Wanted: the fixed part that carries a camera's pan drive and silently takes 3 W from its processor.

Heights are from the base's lower edge, positions from the pan axis, y forward.

- Plastic ledge: top at 28, radius 52.8 to 62.5; six M3 screws from below on radius 57, 5.5 mm beyond the ledge. A stop 4 mm wide rises from it at y = −59 to −64.
- Two 10 × 19 × 5 bearings: top face of the upper at 27.5, underside of the lower at 14.5. A hand can load one with 865 N.
- Pulley, radius 24.5, turning above 26.
- Motor hanging from height 23: shaft at y = 39.5, 2 mm of adjustment, M3 screws at x = ±21, 13 mm pulley flange passing upwards.
- Sensor on the same face, its 6.4 × 4.2 fork reaching up at y = 16, held by an M2 screw at (8.5, 16).
- Processor, 15 mm square, top at 13.7, at x = −35; soft 2 mm pad.
- Screwdriver access at (±38, ±14).
- Cable tie, 2.5 mm wide, that holds the harnesses on their way to the hollow pan spindle: through two holes at (30, ±4).

20,000 a year.

One die casting in A380 aluminium can hold the bearings and spread the heat, so no separate heat sink is needed. It is painted black to radiate.

The hub, 23 mm across, has a 5 mm deep seat at each end and a 3 mm land between, against which both outer rings are pressed. The seats are turned in one chucking, so they share an axis. At 865 N the ring presses with 865 / (19 × 5) = 9 MPa.

A 2.5 mm web at height 23 to 25.5 passes 0.5 mm under the pulley. Five ribs below stiffen it and are deepest at the hub. The rim rests on the ledge, with raised bosses that give the six M3 screws 5.5 mm of thread.

A boss reaches down to 15.2 mm, 1.5 mm above the processor, and squeezes the pad by a quarter. It is cored from above to keep the walls even.

Openings let through the motor pulley, sensor fork, stop, cable tie and screwdriver; the four for the screwdriver also let warm air rise.

The model, in CadQuery:

```python
"""Pan flange."""

from math import pi, sqrt
import cadquery as cq

WALL = 2
WELL_R, LEDGE_R, LEDGE_Z, FLANGE_BOLT_R = 62.5, 52, 28, 57
BOARD_Z = 7
BOARD_T = 1.6
MODULE_AT = (-35, 0)
MODULE = (40, 55, 1.2)
MODULE_LIFT = 1.5
CHIP = 15
CHIP_H = 2.4
PAD_GAP = 1.5
FRAME_Z = 34.5
DECK_SCREWS = [(x, y) for x in (-38, 38) for y in (-14, 14)]
HOUSING_R = 11.5
DRIVER_D = 6.5
PAN_STOP_T = 3.5
BEARING_D = 19
BEARING_W = 5
LAND_D = 17
SEAT_FIT = 0.01
LEAD_IN = 0.3
BEARING_AT = 7
LOWER_AT = 15
PITCH = 2.032
CORD = 0.254
SMALL = 16
LARGE = 72
PAN_BELT = 87
VANE_R = 16
RIM_D = 13
EAR_BOLT = 21
TENSION = 2
FLOOR_Z, FLOOR_T, FORK, SENSOR_BOLT = 23, 2.5, (6.4, 4.2, 5.4), 8.5
BOARD_TOP = BOARD_Z + BOARD_T
TIE_X = 30
TIE_PITCH = 8
TIE_HOLE = 3.2
CHIP_TOP = BOARD_TOP + MODULE_LIFT + MODULE[2] + CHIP_H


def tip_r(teeth):
    return teeth * PITCH / (2 * pi) - CORD


def centres(belt):
    """The distance between the pulleys of a belt with so many teeth."""
    run = (belt - (LARGE + SMALL) / 2) * PITCH / 4
    return run + sqrt(run**2 - (tip_r(LARGE) - tip_r(SMALL)) ** 2 / 2)


def turned(*corners):
    """The outline through corners (r, z), revolved about z."""
    return cq.Workplane("XZ").polyline(corners).close().revolve(360, (0, 0, 0), (0, 1, 0))


def rounded(width, height, radius):
    return cq.Sketch().rect(width, height).vertices().fillet(radius)


def level(z, x=0, y=0):
    return cq.Workplane("XY", origin=(x, y, z))


def bearing_seat(fit):
    """The room for an outer ring, with its mouth on z = 0."""
    r = (BEARING_D - fit) / 2
    return turned((0, 0), (r + LEAD_IN, 0), (r, LEAD_IN), (r, BEARING_W), (0, BEARING_W))


def flange_casting():
    top, floor, rim, bottom = FRAME_Z - BEARING_AT, FLOOR_Z + FLOOR_T, LEDGE_Z + WALL, FRAME_Z - LOWER_AT - BEARING_W
    pad = CHIP_TOP + PAD_GAP
    p = turned((0, bottom), (HOUSING_R, bottom), (HOUSING_R + 0.3, FLOOR_Z), (LEDGE_R - 1.5, FLOOR_Z), (LEDGE_R - 0.4, LEDGE_Z), (WELL_R - 1, LEDGE_Z),
               (WELL_R - 1, rim), (LEDGE_R - 2.2, rim), (LEDGE_R - 3.2, floor), (HOUSING_R + 0.1, floor), (HOUSING_R, top), (0, top))
    p = p.edges("%CIRCLE").filter(lambda e: HOUSING_R + 0.05 < e.radius() < LEDGE_R).fillet(1)

    # ribs, clear of the motor
    p = p.union(level(FLOOR_Z).polarArray(28, 150, 240, 5).slot2D(36, FLOOR_T).extrude(-2 * FLOOR_T, taper=3))
    p = p.edges("%LINE").filter(lambda e: abs(e.Center().z - FLOOR_Z) < 0.01).fillet(0.6)
    # the ribs are deepest at the hub
    p = p.cut(
        turned((HOUSING_R + 1, 0), (LEDGE_R, 0), (LEDGE_R, FLOOR_T), (20, FLOOR_T)).translate((0, 0, FLOOR_Z - 2 * FLOOR_T))
    )

    # a cored boss takes the processor's heat into the whole casting
    x, y = MODULE_AT
    reach = 0.6 * CHIP
    p = p.union(level(pad, x, y).placeSketch(rounded(CHIP, CHIP, 3)).extrude(FLOOR_Z - pad, taper=-3))
    p = p.edges(
        cq.selectors.BoxSelector((x - reach, y - reach, FLOOR_Z - 0.01), (x + reach, y + reach, FLOOR_Z + 0.01))
    ).fillet(0.8)
    core = CHIP - 2 * FLOOR_T
    p = p.cut(level(pad + FLOOR_T, x, y).placeSketch(rounded(core, core, 1.5)).extrude(FLOOR_Z - pad, taper=-3))
    p = p.edges(
        cq.selectors.BoxSelector((x - reach, y - reach, pad + FLOOR_T - 0.01), (x + reach, y + reach, pad + FLOOR_T + 0.01))
    ).fillet(0.8)

    p = p.union(level(rim).polarArray(FLANGE_BOLT_R, 0, 360, 6).circle(3.3).extrude(3.5, taper=3))
    ears = [(-EAR_BOLT, centres(PAN_BELT)), (EAR_BOLT, centres(PAN_BELT))]
    p = p.union(level(floor).pushPoints(ears).circle(3.3).extrude(2.5, taper=3))

    openings = (
        level(bottom)
        .pushPoints([(0, centres(PAN_BELT))])
        .slot2D(TENSION + RIM_D + 1, RIM_D + 1, 90)
        .pushPoints([(0, -WELL_R)])
        .slot2D(11, PAN_STOP_T + 2, 90)  # passes the pan stop
        .pushPoints(DECK_SCREWS)  # the platform is screwed on through these; warm air leaves by them
        .circle(DRIVER_D / 2)
        .pushPoints([(TIE_X, -TIE_PITCH / 2), (TIE_X, TIE_PITCH / 2)])
        .circle(TIE_HOLE / 2)
        .extrude(rim - bottom)
    )
    fork = level(bottom, 0, VANE_R).placeSketch(rounded(FORK[1] + 0.8, FORK[0] + 0.8, 0.8)).extrude(rim - bottom)
    p = p.cut(openings).cut(fork)

    # a flat for the gate
    gate = cq.Workplane("XY").box(2 * WELL_R, WELL_R, 2 * FRAME_Z, centered=(True, False, False))
    return p.cut(gate.translate((0, WELL_R - 1.2, 0)))


# both outer rings are pressed against the land
upper_seat = bearing_seat(SEAT_FIT).rotate((0, 0, 0), (1, 0, 0), 180).translate((0, 0, FRAME_Z - BEARING_AT))
lower_seat = bearing_seat(SEAT_FIT).translate((0, 0, FRAME_Z - LOWER_AT - BEARING_W))

result = (
    flange_casting()
    .cut(upper_seat)
    .cut(lower_seat)
    .copyWorkplane(level(FRAME_Z))
    .pushPoints([(0, 0)])
    .hole(LAND_D)
    .polarArray(FLANGE_BOLT_R, 0, 360, 6)
    .hole(3)
    .pushPoints([(x, centres(PAN_BELT)) for x in (-EAR_BOLT, EAR_BOLT)])
    .hole(3)
    .pushPoints([(SENSOR_BOLT, VANE_R)])
    .hole(2)
)
```
